The ground rail of a hand-pushed tracked cart is a square steel tube, 25 mm outside with a 3 mm wall and 6 mm outer corners. At each end a 4 mm upright steel plate, which leads the track round the nose, enters the tube on its centreline with a tongue that reaches from 3.25 to 21.75 mm above the tube's underside; above the tongue the plate's edge stands 2.5 mm off the tube's end. Heights count from the underside along the tube's middle; over the last 60 mm it is eased away, by 1.6 mm at the very end. The track's guides pass low along the tube's sides, 1.5 mm off, or 0.75 mm when the track runs to one side. We need a part that closes the tube to stones, lets water run out along its floor, and steadies the plate when the cart skids round and pushes it sideways with about 0.5 kN. It works in mud, and 400 are needed a year.

The tongue is 4 mm thick in a cavity 19 mm wide, so without support at its sides it could twist. A flat piece of 2.5 mm S235 fills the gap between tube and plate, and can be welded to both. At 400 a year it is laser cut, with no bends.

It is 25 mm wide like the tube, and its top corners have the tube's 6 mm radius, so the weld follows one edge. On the sides it is ground flush, or the track's guides would catch on it. A 4.25 mm slot, open at the bottom, lets it drop astride the tongue with about 0.1 mm a side. That leaves two legs, each 10.4 mm wide, joined by 3 mm of metal above the slot.

The legs stop 6 mm above the tube's underside. This leaves 3 mm open over the tube's floor, where water and silt run out.

The model, in FreeCAD:

```python
"""Rail cap. Closes an end of the lower rail astride the web's tongue, and steadies the web against twist."""

import FreeCAD as App
import Part
from FreeCAD import Vector

THIN_SHEET = 2.5
GUIDE_SHEET = 4
RAIL_SIZE = 25
RAIL_WALL = 3
TONGUE_PLAY = 0.25
RAIL_CAP_DRAIN = 3                                                  # the caps leave the tube's floor open

height = RAIL_SIZE - RAIL_WALL - RAIL_CAP_DRAIN
cap = Part.makeBox(RAIL_SIZE, THIN_SHEET, height, Vector(-RAIL_SIZE / 2, 0, RAIL_SIZE - height))
top_corners = [e for e in cap.Edges
               if e.CenterOfMass.z > RAIL_SIZE - 0.01 and abs(e.CenterOfMass.x) > RAIL_SIZE / 2 - 0.01]
cap = cap.makeFillet(2 * RAIL_WALL, top_corners)

slot_width = GUIDE_SHEET + TONGUE_PLAY
slot = Part.makeBox(slot_width, THIN_SHEET, height,
                    Vector(-slot_width / 2, 0, RAIL_SIZE - RAIL_WALL - height))
cap = cap.cut(slot)

result = cap
Part.show(result)
```
